By hand, this knob on a cabinet's door turns the main switch's shaft 90° clockwise from off to on, with up to 3 N m (an estimate). From the door's outer face, the base's top lies at 15 mm, its bore narrows from 16.3 to 16.1 mm between 15 and 5 mm, with an O-ring 15.5 × 1.5 mm at the top and room for a circlip behind, and the 5 mm square shaft reaches 8.5 mm, with a 2 × 10 mm cross pin at 3.5 mm that is level at off and slips out as the door opens. Lugs on the base, 2.5 mm high and 19.5 mm from the axis, have their stop faces 1 mm beside the vertical at off and the horizontal at on; a 6 mm padlock must pass the base's tab, 40.5 mm above the axis, at off only, nothing may project over 70 mm, and 1,000 are needed a year, hosed down (IP66).

Bearing, drive, stops and padlock tab all belong to one piece, so I mould it in polycarbonate, which is tough enough for a handle that gets knocked.

- **Hub:** 16.1 mm at the dial, tapered like the bore, so the play stays near 0.13 mm a side. A groove takes the circlip.
- **Drive:** a slot, 11.4 × 5.5 mm at its mouth, lets the cross pin in and turns the shaft by two flats. In bare polycarbonate, with a 3.2 mm relief across the slot to thin the hub's wall, each would bear on only about 0.9 × 5.8 mm, so 3,000 / (2 × 2.05) = 730 N would press with 140 MPa, and polycarbonate yields at about 65 MPa. Even without the relief, the flats would yield at about 65 × 5.8 × 2.5² = 2,400 N mm. So each flat is a strip of hard stainless steel, 8 × 7 × 1 mm, moulded in flush at the slot's mouth between its rounded corners, with a tongue 5 mm wide on its inner edge, turned 2 mm out into the plastic to hold it. The strips spread the load to about 730 / (8 × 7) = 13 MPa on average and, as the shaft's corner presses beside their middle, 2 × 730 / (3 × 1.95 × 7) = 36 MPa at the loaded end. They go into the mould warm, as polycarbonate tends to crack round cold metal. There is no relief, as its core could not be drawn out past the strips. This leaves the hub's wall up to 5.5 mm thick, so the first mouldings must be checked for sink where the O-ring runs.
- **Stops:** a 2 mm rib under the dial meets two lugs at a time, with 3,000 / (2 × 19.5) = 77 N on each.
- **Lock:** the tab's 7 mm slot lines up with the base's hole at off only. With the tab alone, the base's hole would stand bare at on: a padlock would pass it there too, and then stop the knob about 16° short of off. So the tab runs on anticlockwise as a flange 3 mm thick and 48.5 mm in radius, which covers the base's hole all the way to on, and there ends 8 mm past the hole's middle. The slot is open at the tab's outer end: a padlock hung in a closed hole at on would strike the base's corner about 60° short of off, while from an open slot it slips out. At off the base's hole holds the padlock, and the slot's sides hold the knob.
- **Grip:** 48 mm long, so 3 N m needs 3 / 0.048 = 63 N at each end.

The grip is hollow from below, with walls of about 2.5 to 4 mm, as a solid bar 13 mm thick would sink while cooling. The knob ends 37.2 mm off the door.

The model below shows the plastic alone, with the seats of the steel strips.

CAD program (CadQuery, mm):

```python
"""Handle knob. The slot in its hub takes the cross pin, and drives the shaft by two flats; the ribs under its dial meet the base's lugs."""

import cadquery as cq

handle_h = 14
handle_t = 2.5
handle_gap = 1
handle_web_z = 5
hub_d = 16
hub_z = 1
clip_groove = (15.2, 1.1)
dial_d, dial_h, grip_l, grip_w, grip_h = 54, 5.5, 48, 13, 16.5
handle_stop_t = 2
hasp_w, hasp_t, hasp_y, hasp_hole = 16, 3, 40.5, 7  # for a padlock's 6 mm shackle
shaft_w = 5
cross_pin = (2, 10)
drive_strip, strip_tongue = (8, 7, 1), (5, 2)  # steel, moulded in: length, height, thickness; width and reach
least_draft = 0.6  # degrees, in bores and on ribs


def level(z):
    return cq.Workplane("XY", origin=(0, 0, z))


def pockets(w, h, start, end, r, draft, at=((0, 0),)):
    """Cutters with rounded corners; they narrow toward end."""
    sketch = cq.Sketch().rect(w, h).vertices().fillet(r)
    return level(start).pushPoints(at).placeSketch(sketch).extrude(end - start, taper=draft)


handle_top = handle_gap + handle_h
dial_z = handle_top + 0.2
clip_z = handle_web_z - 0.1 - clip_groove[1]

t, top, r = handle_t, dial_z + dial_h, dial_d / 2

dial = (
    cq.Workplane("XZ")
    .polyline([(0, top - t), (r - t - 0.2, top - t), (r - t, dial_z), (r, dial_z), (r - 0.1, top), (0, top)])
    .close()
    .revolve(360, (0, 0, 0), (0, 1, 0))
    .edges(cq.selectors.RadiusNthSelector(0))
    .fillet(0.5)
    .faces(">Z")
    .edges()
    .fillet(2)
)

grip = level(top).slot2D(grip_l, grip_w).extrude(grip_h, taper=3)
body = dial.union(grip).faces(">Z").edges().fillet(3)

stop = level(top - t).rect(handle_stop_t, dial_d - t).extrude(dial_z - (top - t), taper=1)
body = body.union(stop)

# Knob and base have one hasp each, in line at off only.
hasp_root = r - t + 0.1
hasp_end = hasp_y + hasp_w / 2
hasp_outline = (
    cq.Sketch()
    .push([(0, (hasp_root + hasp_end) / 2)])
    .rect(hasp_w, hasp_end - hasp_root)
    .reset()
    .vertices(">Y")
    .fillet(7)
)
hasp = level(dial_z).placeSketch(hasp_outline).extrude(hasp_t, taper=1)
# A flange runs on anticlockwise from the tab, and covers the base's hole all the way to on.
side, start = hasp_end + hasp_w, hasp_hole / 2 - 0.5  # it starts inside the tab's slot
ring = level(dial_z).circle(hasp_end).extrude(hasp_t, taper=1).cut(level(dial_z).circle(hasp_root).extrude(2 * hasp_t))
quarter = level(dial_z).center(-start - side / 2, (side - hasp_w) / 2).rect(side, side).extrude(hasp_t, taper=1)
flange_corner = cq.selectors.NearestToPointSelector((-hasp_end, -hasp_w / 2, dial_z + hasp_t / 2))
flange = ring.intersect(quarter).edges(flange_corner).fillet(7)

# The tab's slot is open at its outer end, so that a padlock hung in it at on slips out.
shackle_slot = level(dial_z + hasp_t).center(0, hasp_y + hasp_w / 2).slot2D(hasp_w + hasp_hole, hasp_hole, 90).extrude(-hasp_t, taper=1)
body = body.union(hasp).union(flange).cut(shackle_slot)

hub = level(top - t).circle((hub_d + 0.1) / 2).extrude(hub_z - (top - t), taper=least_draft)
body = body.union(hub)

body = body.cut(pockets(13, grip_w - 2 * t, top - t, top + grip_h - t, 3, 2, [(s * 15, 0) for s in (1, -1)]))

# circlip DIN 471 16
groove_d, groove_w = clip_groove
body = body.cut(level(clip_z).circle(groove_d).circle(groove_d / 2).extrude(groove_w))

body = body.cut(pockets(cross_pin[1] + 1.4, shaft_w + 0.5, hub_z, top + grip_h - t, 1.5, least_draft))
# seats of the steel strips that face the slot's flats, and of the tongues that hold them
strip_l, strip_h, strip_t = drive_strip
tongue_w, tongue_reach = strip_tongue
strip_backs = shaft_w + 0.5 + 2 * strip_t  # across the slot, over both strips
body = body.cut(level(hub_z).rect(strip_l, strip_backs).extrude(strip_h))
body = body.cut(level(hub_z + strip_h - strip_t).rect(tongue_w, strip_backs + 2 * tongue_reach).extrude(strip_t))

result = body
```
